- The left of two hands that close on an opponent from both sides and hold it while it is lifted. Blunt contact only; cutting is forbidden.
- Datum: floor z 0, wheel axle y 0 (rearward plus); "out" is the distance left of the robot's middle; mm.
- Arm: ends in a tenon 4.8 thick, 5.6 high and 12 long. Its root is 71.5 out, y −60, z 27.8; it points forward and 14° outward. An M2 screw enters from the inner side, 8 from the root.
- The arm turns about a pivot 20.9 out, y −21.3, and shuts by 36°.
- At rest an opponent 100 wide must pass between the hands.
- Keep 2 clear of the floor; stay within 90 out and ahead to y −105.
- A cable tie, 2.5 × 0.9, is looped on near the front, its tail toward the other hand.
- Grip: about 7 N at the fingertips at most.
- 120 a year.

Opponents come in every shape, so the hand is a hollow bowl that lets corners sink in. Its rim stays 57 mm from the robot's middle, which leaves 114 mm between the hands at rest. A curved bite out of the upper and the lower rim leaves two teeth above and two below, to grip edges that a smooth rim would let slide.

The bowl is about 36 mm long and reaches from 2.2 to 35.5 mm above the floor. Its outside is made of flat facets. An oval window is cut low in the outer side.

The tenon lies in a groove in the back, open outward, so gripping presses the hand onto the arm. One screw through a 2 mm wall in the palm holds it. The cable tie runs in a channel round a small post in the front wall.

PETG is printed standing on the front face, with supports in the palm.

The part in build123d (millimetres):

```python
"""Left hand."""

from math import cos, radians, sin, tan
from build123d import *

RIB = 1.2
SLIP, PLAY = 0.15, 0.3  # round a trapped part; beside a moving one
M2_CLEAR = 2.3
M2_SINK = 4.2
SCREW_L = 6
CARRIER_TOP = 25
CLAW_LOW = CARRIER_TOP
CLAW_TOP = 32
CLAW_CORNER = 2.5
TENON_ROOT, TENON_TURN, TENON, TENON_SCREW_AT, HAND_WALL = (71.5, -60), 14, (4.8, 12, 5.6), 8, 2
HAND_Y = (-60.15, -66, -84, -93.5, -96)
HAND_SECTIONS = (
    ((56, 33.5), (69, 33.5), (74, 31), (75, 21), (72.5, 9), (66, 3), (56, 2.2)),
    ((56, 35.5), (70.5, 35.5), (75.8, 31), (77, 20), (75, 8.5), (68, 2.2), (56, 2.2)),
    ((56, 32), (76, 32), (81.5, 26), (82.5, 19), (79, 8.5), (70, 2.2), (56, 2.2)),
    ((56, 29), (74.5, 29), (78.3, 25), (78.5, 19), (75, 10), (68.5, 3.5), (56, 2.2)),
    ((56, 27.5), (72.5, 27.5), (75.8, 24), (76, 19), (73, 10.5), (67.5, 4.5), (56, 2.6)))
HAND_GROOVE, HAND_GROOVE_D = ((72.3, -70, 35.2), (75.3, -85, 32)), 2.4  # along the upper edge
PALM_X = 56
PALM = ((-59, 13, 18.6, 15), (-72, 17.2, 18, 14), (-84, 21, 16.8, 12.4), (-92, 16.5, 15.5, 11), (-97, 9.5, 15, 9.5))
PALM_MOUTH = (11.8, 15.2, 10)  # a blunt rim where the palm leaves the front face
UPPER_BITE, UPPER_HEEL = ((59.4, -66.5), (71.5, -82), (65.2, -95)), ((59.4, -64), (69, -60))
LOWER_BITE = ((57.3, -63), (65.5, -78), (59.5, -90.5))
WINDOW_AT, WINDOW_WAY, WINDOW_UP, WINDOW_SIZE = (71.1, -74.3, 6), (1, 2, -2), (0, 2, 3), (4.3, 7.7)
TIE_POST, TIE_POST_SIZE = (67.6, -94.9, 13.5), (3.2, 2.2)
TIE_W = 2.5
TIE_T = 0.9
TIE_DIP = 7
CUT = Mode.SUBTRACT
FRONT_VIEW = Plane.XZ  # sketch in x and z, extrude along -y
UP = (0, 0, 1)
RIGHT = (1, 0, 0)


def peg(at, way, d, length, mode=Mode.ADD):
    """A cylinder from a point along a direction."""
    with Locations(Plane(at, z_dir=way)):
        Cylinder(d / 2, length, align=(Align.CENTER, Align.CENTER, Align.MIN), mode=mode)


def hole(at, way, d, depth, lead_in=0):
    """A hole from a point along a direction, with a chamfer at its mouth."""
    peg(at, way, d, depth, CUT)
    if lead_in:
        with Locations(Plane(at, z_dir=way)):
            Cone(d / 2 + lead_in, d / 2, lead_in, align=(Align.CENTER, Align.CENTER, Align.MIN), mode=CUT)


def tenon_plane(side):
    """The root of a claw arm's tenon: x outward, the normal along the tenon."""
    turn = radians(TENON_TURN)
    return Plane((side * TENON_ROOT[0], TENON_ROOT[1], CLAW_LOW + TENON[2] / 2), x_dir=(side * cos(turn), sin(turn), 0), z_dir=(side * sin(turn), -cos(turn), 0))


def tie_plane(side):
    """The plane of a cable tie's loop, which dips toward the other hand."""
    return Plane((side * TIE_POST[0], *TIE_POST[1:]), x_dir=(side, 0, tan(radians(TIE_DIP))), z_dir=(-tan(radians(TIE_DIP)), 0, side))


def hand_screw_plane(side):
    """The seat of the screw that holds a hand on its tenon; the normal points into the palm."""
    root = tenon_plane(side)
    return Plane(root.from_local_coords((-TENON[0] / 2 - HAND_WALL, 0, TENON_SCREW_AT)), z_dir=-root.x_dir)


side = -1

middle = PALM[0][2]
with BuildPart() as hand:
    # A faceted bowl, open toward the other hand
    for y, outline in zip(HAND_Y, HAND_SECTIONS):
        with BuildSketch(FRONT_VIEW.offset(-y)):
            Polygon(*outline, align=None)
    loft(ruled=True)
    for y, depth, z, half in PALM:
        with BuildSketch(FRONT_VIEW.offset(-y)):
            with Locations((PALM_X - RIB, z)):
                Ellipse(depth + RIB, half)
    loft(mode=CUT)
    with BuildSketch(FRONT_VIEW.offset(-HAND_Y[-1])):
        with Locations((PALM_X - RIB, PALM_MOUTH[1])):
            Ellipse(PALM_MOUTH[0] + RIB, PALM_MOUTH[2])
    extrude(amount=-HAND_WALL, mode=CUT)
    # A bite out of each rim leaves two teeth above and two below
    for bite, heel, heights in ((UPPER_BITE, UPPER_HEEL, (middle, 2 * CLAW_TOP)), (LOWER_BITE, [(LOWER_BITE[0][0], HAND_Y[0])], (0, middle))):
        with BuildSketch(Plane.XY.offset(heights[0])):
            with BuildLine():
                ThreePointArc(*bite)
                Polyline(bite[2], (bite[2][0], 2 * HAND_Y[-1]), (0, 2 * HAND_Y[-1]), (0, 0), (heel[-1][0], 0), *heel[::-1], bite[0])
            make_face()
        extrude(amount=heights[1] - heights[0], dir=UP, mode=CUT)
    with BuildSketch(Plane(WINDOW_AT, x_dir=Vector(WINDOW_WAY).cross(Vector(WINDOW_UP)), z_dir=WINDOW_WAY)):
        Ellipse(*WINDOW_SIZE)
    extrude(amount=middle, both=True, mode=CUT)
    start, end = (Vector(spot) for spot in HAND_GROOVE)
    with BuildSketch(Plane((start + end) / 2, x_dir=end - start, z_dir=(end - start).cross(Vector(RIGHT)))):
        SlotCenterToCenter((end - start).length, HAND_GROOVE_D)
    extrude(amount=HAND_GROOVE_D / 2, both=True, mode=CUT)
    # The cable tie's channel, round a post in the front wall
    with BuildSketch(tie_plane(1)):
        Rectangle(*(size + 2 * (TIE_T + PLAY) for size in TIE_POST_SIZE))
        Rectangle(*TIE_POST_SIZE, mode=CUT)
    extrude(amount=TIE_W / 2 + SLIP, both=True, mode=CUT)
    # A groove in the back for the arm's tenon, and the seat of its screw in the palm
    seat = hand_screw_plane(1)
    peg(seat.origin, -seat.z_dir, M2_SINK, HAND_WALL)
    with Locations(tenon_plane(1).offset(-CLAW_CORNER).location * Pos(-TENON[0] / 2, 0, 0)):
        Box(3 * TENON[0], TENON[2] + 2 * SLIP, TENON[1] + CLAW_CORNER + SLIP, align=(Align.MIN, Align.CENTER, Align.MIN), mode=CUT)
    hole(seat.origin, -seat.z_dir, M2_CLEAR, HAND_WALL)
    hole(seat.origin, seat.z_dir, M2_SINK + PLAY, SCREW_L)
    if side < 0:
        mirror(about=Plane.YZ, mode=Mode.REPLACE)

result = hand.part
```
